The upper flank of a pool crawler needs a cover that hides a strip of buoyancy foam and limits the carrying handle's swing. Heights are from the pool floor, y is along the travel from the middle, and x is outward from the centre plane. The handle's legs are 44 mm thick and turn about y 0, z 186; they must stop at 45 degrees either side of upright. The side plate offers screw posts for 2.9 mm screws at y ±82, z 173, ending at x 186. The foam reaches x 185.5, from z 120 to 156 and y -125 to 125. A lower cover ends at z 105. The rim meets the side plate's face at x 160.5 and, round the plate, the body's side at about x 156 to 158, which curves inward toward both ends. Air must escape from behind as the crawler sinks. Sun, chlorinated water and knocks are normal; 20,000 a year.

The handle's stops shape this piece. A V with 45 degree flanks opens upward round the pivot, about 22.5 mm from the axis at its foot, so the 44 mm leg swings freely and then lies flat against a flank. The shoulders left on either side stand out to x 196, and the flanks slope back toward the handle.

Below the shoulders a shallower neck runs down to about z 106 and leaves a gap of about 1 mm to the lower cover. It still clears the foam.

I mould it in ASA, 2.5 mm thick, and draw it sideways, so the parting line follows the rim against the body and no slide is needed. Two screws in sunk bosses are enough, because the handle rests on the stops but is not lifted against them. Two notches in the top edge, at y ±78, let the air out at the highest place.

The model, in build123d:

```python
"""Upper cover."""

import math
from functools import cache
from build123d import *

WALL = 2.5
DRAFT = 1.0
PIN_DRAFT = 0.6  # the cover's side walls; its bosses and screw recesses take DRAFT
SHUT_OFF = 4  # the lean of edges along which a mould's halves shut on each other
COVE = 1.2
RIB_COVE = 0.8
CLEAR = {2.9: 3.4, 3.5: 4.0, 4.0: 4.5, 4.2: 4.7}
PLATE_X = 158
PLATE_FACE = PLATE_X + WALL
BODY_ROWS = [(85, 171.8, 132, 153.5, 158.1, 122), (159, 170.3, 128, 151, 156.8, 112), (181, 167, 126, 148, 156.3, 106), (201, 153, 126, 138, 155.9, 98), (207.5, 141, 130, 128.5, 155.6, 90), (219, 52, 141, 50, 150.5, 30)]
LOWER_TOP = 105
UPPER_FACE, UPPER_EDGE, UPPER_BOTTOM, UPPER_TOP = 196, 185.5, 119, 207
UPPER_SCREWS, UPPER_SEAT, VENT_Y = [(82, 173), (-82, 173)], 186, 78
PIVOT_Z = 186
HANDLE_LEAN = 45
HANDLE_T = 44
ALONG_X = Plane.YZ


def slope(angle):
    return math.tan(math.radians(angle))


def mirrored(half):
    """The corners of a whole outline from those on its right side."""
    return [*half, *((-x, *rest) for x, *rest in reversed(half) if x)]


def outline(corners, inset=0.0):
    """A closed outline through corners (x, y, radius), moved inward by inset."""
    points = [Vector(*c[:2]) for c in corners]
    sense = math.copysign(1, sum(a.cross(b).Z for a, b in zip(points, points[1:] + points[:1])))
    bends = []
    for k, point in enumerate(points):
        come, go = (point - points[k - 1]).normalized(), (points[(k + 1) % len(points)] - point).normalized()
        turn = math.atan2(come.cross(go).Z, come.dot(go))
        left = Vector(-(come + go).Y, (come + go).X).normalized()
        point += left * (sense * inset / math.cos(turn / 2))
        radius = max(corners[k][2] - inset * sense * math.copysign(1, turn), 0.4) if corners[k][2] else 0
        reach = radius * math.tan(abs(turn) / 2)
        bends.append((point - come * reach, point + left * math.copysign(radius / math.cos(turn / 2) - radius, turn), point + go * reach))
    edges = []
    for (start, middle, end), (following, _, _) in zip(bends, bends[1:] + bends[:1]):
        if (end - start).length > 1e-6:
            edges.append(Edge.make_three_point_arc(start, middle, end))
        edges.append(Edge.make_line(end, following))
    return Wire(edges)


def oblong(x0, x1, y0, y1, radius=0):
    return [(x1, y0, radius), (x1, y1, radius), (x0, y1, radius), (x0, y0, radius)]


def lofted(wires):
    return Solid.make_loft(list(wires), ruled=True)


def between(a, b, share):
    """That share of the way from a to b, which are numbers or rows of them."""
    return [between(u, v, share) for u, v in zip(a, b)] if isinstance(a, (list, tuple)) else a + (b - a) * share


def blended(section, rows, shares):
    """A loft through section(*row) whose creases are rounded over these shares of the bands beside them. The last row lies in the end face."""
    bands, start = [], rows[0]
    for before, row, after, (back, on) in zip(rows, rows[1:], rows[2:], shares):
        come, go = between(row, before, back), between(row, after, on)
        bands += [[start, come], [come, between(row, between(come, go, 0.5), 0.5), go]]
        start = go
    skin = [face for band in bands for face in Shell.make_loft([section(*row) for row in band], ruled=len(band) == 2).faces()]
    return Solid(Shell([Face(section(*rows[0])), *skin, Face(section(*start))])).fix()


def stack(corners, levels, plane=Plane.XY):
    """A drafted solid: the outline at each level (height, inset) above the plane."""
    return lofted(plane.offset(height) * outline(corners, inset) for height, inset in levels)


def drafted(corners, start, end, angle=DRAFT, inset=0.0, plane=Plane.XY):
    """The outline drawn from start to end, narrowing by the angle."""
    return stack(corners, [(start, inset), (end, inset + abs(end - start) * slope(angle))], plane)


def prism(corners, start, end, inset=0.0, plane=Plane.XY):
    return Solid.extrude(plane.offset(start) * Face(outline(corners, inset)), plane.z_dir * (end - start))


def post(at, d, start, end, angle=PIN_DRAFT, plane=Plane.XY):
    """A round boss, pin or hole that is d across at its end and widens toward its start."""
    base = Plane(plane.from_local_coords((*at, start)), x_dir=plane.x_dir, z_dir=plane.z_dir * math.copysign(1, end - start))
    length = abs(end - start)
    return Solid.make_cone(d / 2 + length * slope(angle), d / 2, length, base) if angle else Solid.make_cylinder(d / 2, length, base)


def bore(at, d, start, end, plane=Plane.XY):
    return post(at, d, start, end, 0, plane)


def cut(*shapes):
    add(list(shapes), mode=Mode.SUBTRACT)


def rooted(radius, *shapes):
    """Adds walls, ribs or bosses, and rounds the corners at their roots."""
    add(list(shapes))
    fillet(edges(Select.NEW), radius)


def body_plan(z, front, bow_x, bow_y, side_x, side_y, inset=0.0):
    """The body seen from above: bowed ends, round corners, straight sides."""
    front, bow_y, side_x = front - inset, bow_y - inset, side_x - inset
    corner_y = bow_y - (side_x - bow_x) * 2 * (front - bow_y) / bow_x
    edges = []
    for s in (1, -1):
        at = lambda *points: [(s * x, s * y, z) for x, y in points]
        edges += [Edge.make_line(*at((side_x, -side_y), (side_x, side_y))), Edge.make_bezier(*at((side_x, side_y), (side_x, corner_y), (bow_x, bow_y)))]
        edges += [Edge.make_bezier(*at((bow_x, bow_y), (0, 2 * front - bow_y), (-bow_x, bow_y))), Edge.make_bezier(*at((-bow_x, bow_y), (-side_x, corner_y), (-side_x, side_y)))]
    return Wire(edges)


def upper_corners(face=False):
    """The upper cover seen from the side: two shoulders, and the V in which the handle swings."""
    reach = HANDLE_T / 2 + (19 if face else 0.3)
    top = UPPER_TOP - 18 * face
    bottom = PIVOT_Z - reach / math.cos(math.radians(HANDLE_LEAN))
    ends = [(126, UPPER_BOTTOM + 5, 3), (121, 163, 4), (96, top, 4)] if face else [(146, UPPER_BOTTOM, 3.5), (141.5, 169, 4), (103, top, 4)]
    return mirrored([*ends, ((top - bottom) * slope(HANDLE_LEAN), top, 4), (0, bottom, reach)])


@cache
def upper_form(depth=0.0):
    grow = (UPPER_EDGE - 135) * slope(PIN_DRAFT)
    rows = [(135, upper_corners(), depth - grow + 0.3), (UPPER_EDGE - depth * 0.55, upper_corners(), depth + 0.3), (UPPER_FACE - depth, upper_corners(face=True), depth * 0.3)]
    section = lambda x, *sizes: ALONG_X.offset(x) * outline(*sizes)
    shoulders = blended(section, [*rows, (*rows[-1][:2], rows[-1][2] + 2)], [(0.04, 0.12), (0.12, 1)]) if depth in (0, WALL) else lofted(section(*row) for row in rows)
    neck = oblong(-141, 141, LOWER_TOP + 0.7, UPPER_BOTTOM + 12, 2)
    rows = [(135, neck, depth), (UPPER_EDGE - 1 - depth * 0.5, neck, depth + grow), (UPPER_EDGE + 4.5 - depth, neck, depth * 0.7 + grow + 4.5)]
    return shoulders + (blended(section, [*rows, (*rows[-1][:2], rows[-1][2] + 1)], [(0.02, 0.17), (0.17, 1)]) if depth == WALL else lofted(section(*row) for row in rows))


def plate_corners():
    """The side plate above the lower cover."""
    return mirrored([(134, 60, 0), (134, 166, 6), (100, 200, 6), (58, 200, 6), (14, 156, 0), (14, PIVOT_Z + 14, 13)])


@cache
def upper_trim(more=0.0):
    """What the body and the side plate take from the upper cover's rim."""
    rows = [(70, *BODY_ROWS[0][1:]), *BODY_ROWS[:-1], (240, *BODY_ROWS[-2][1:])]
    around = lofted(Pos(X=more) * body_plan(*row, -0.6) for row in rows)
    return around + drafted(plate_corners(), PLATE_FACE + more, 140, -SHUT_OFF, -0.5 - more, ALONG_X) + prism(oblong(100, 143 + more, -200, 200), 60, 250)


def air_vent(y, more=0.0):
    lean = (PLATE_FACE + 0.5 - 150) * slope(SHUT_OFF)
    return prism([(PLATE_FACE + 0.5, y - 4, 1.5), (PLATE_FACE + 0.5, y + 4, 1.5), (150, y + 4 + lean, 0), (150, y - 4 - lean, 0)], UPPER_TOP - 4, 240, -more)


@cache
def make_upper_cover():
    with BuildPart() as cover:
        add(upper_form())
        waist = cover.edges().filter_by_position(Axis.Z, UPPER_BOTTOM + 1, UPPER_BOTTOM + 3).filter_by(lambda e: e.length > 100)
        fillet(waist, COVE)
        cut(upper_form(WALL), upper_trim())
        rooted(RIB_COVE, *(post(at, 10.4, UPPER_FACE - 1.2, UPPER_SEAT, DRAFT, ALONG_X) for at in UPPER_SCREWS))
        for at in UPPER_SCREWS:
            cut(post(at, 6.4, UPPER_FACE + 1, UPPER_SEAT + WALL, DRAFT, ALONG_X), bore(at, CLEAR[2.9], UPPER_SEAT - 1, UPPER_FACE, ALONG_X))
        cut(air_vent(VENT_Y), air_vent(-VENT_Y))
    return cover.part


result = make_upper_cover()
```
